Design one blade of a two-blade folding propeller that turns anticlockwise from above. Datum: the blade's pivot, x toward the tip.

- The pivot is 18 mm from the shaft. The propeller is 381 mm across.
- Pin 4.98 mm; room between the washers 4 mm. The lower washer is a wave spring, which can give way by another 0.3 mm.
- The seat's central block begins 7 mm inboard of the pivot, is 12 mm wide and has 3 mm corner radii. The blade must fold at least 90° either way.
- Per propeller: 11 N at 4,500 rpm, and 24 N by 7,000 rpm, with no more than 0.54 N m. Pitch 5.2 inches.
- Spin pulls the blade outward with about 515 N.
- Outdoor use, with knocks; 6,000 a year.

The shape is a twisted aerofoil, which at this number is moulded. PA6-GF30 is fed at the root, so the glass fibres lie along the blade, in line with the pull.

A 12 mm round eye, 4 mm thick with a 5.2 mm bore, turns on the pin. It clears the seat's block by 1 mm, and folds about 104° before the root meets it. The net section across the eye carries 515 / (6.8 × 4) = 19 MPa. Bending at the neck comes on top, so a spin test must prove it.

The chord is widest, 33 mm, between 46 and 70 mm out, and narrows to 10 mm at the tip. The angle falls from 18° to 6.5° to follow the 5.2 inch pitch. Thrust grows with speed squared: 11 × (7,000 / 4,500)² = 26.6 N. The trailing edge stays 0.8 mm thick so that it fills.

CAD program (build123d, mm):

```python
"""Blade CCW."""

import functools
from math import cos, radians, sin
from build123d import *

def polar(r, angle):
    return r * cos(radians(angle)), r * sin(radians(angle))


SIDES = (1, -1)
BLADE_PIVOT = 18
LUG_T = 4
LUG_D = 12
HINGE_D = 5
PROP_R = 190.5  # 15 x 5.2 inch
BLADE = [(4, 10.5, 3.2, 0, 0.1), (14, 12.5, 3.3, 7, 0.2), (28, 23.5, 3.2, 18, 0.8), (46, 33, 3, 18, 1.5), (70, 33, 2.6, 13.5, 1.5),
         (100, 28.5, 2.1, 10, 1.3), (130, 23, 1.7, 8, 1.1), (155, 16.5, 1.4, 7, 0.8), (PROP_R - BLADE_PIVOT, 10, 1.2, 6.5, 0.4)]
CHORD_AHEAD = 0.42  # share of the chord ahead of the pivot line
TRAILING_EDGE = 0.8  # blunt enough to fill


def discs(places, d, plane=Plane.XY):
    with BuildSketch(plane) as sketch:
        with Locations(*places):
            Circle(d / 2)
    return sketch.sketch


def drill(places, d, plane=Plane.XY, reach=100):
    """Holes square to the plane, as far as reach to both sides."""
    extrude(discs(places, d, plane), reach, both=True, mode=Mode.SUBTRACT)


def blade_plane(x, angle):
    """A station's plane: its x runs along the chord toward the leading edge."""
    return Plane(origin=(x, 0, 0), x_dir=(0, *polar(1, angle)), z_dir=(1, 0, 0))


def camber_line(u, chord, camber, lift=0):
    """A point of the mean line, at the share u of the chord from the leading edge."""
    return (CHORD_AHEAD - u) * chord, 4 * camber * u * (1 - u) + lift


def blade_section(x, chord, thick, angle, camber):
    fullness = [(1, 0), (0.75, 0.45), (0.5, 0.85), (0.3, 1), (0.12, 0.8), (0.03, 0.36)]  # from the trailing edge forward
    upper, lower = ([camber_line(u, chord, camber, s * ((thick - TRAILING_EDGE) * f + TRAILING_EDGE) / 2) for u, f in fullness] for s in SIDES)
    nose = camber_line(0, chord, camber)
    with BuildSketch(blade_plane(x, angle)) as sketch:
        with BuildLine():
            Spline(*upper, nose)
            Spline(nose, *lower[::-1])
            Line(lower[0], upper[0])
        make_face()
    return sketch.sketch


@functools.cache
def make_blade_ccw():
    with BuildPart() as part:
        loft([blade_section(*station) for station in BLADE])
        with BuildSketch():
            Circle(LUG_D / 2)
            Polygon((0, -LUG_D / 2), (7, -LUG_D / 2), (11, -3.5), (11, 3), (7, LUG_D / 2), (0, LUG_D / 2), align=None)
        extrude(amount=LUG_T / 2, both=True)
        drill([(0, 0)], HINGE_D + 0.2)
    return part.part


result = make_blade_ccw()
```
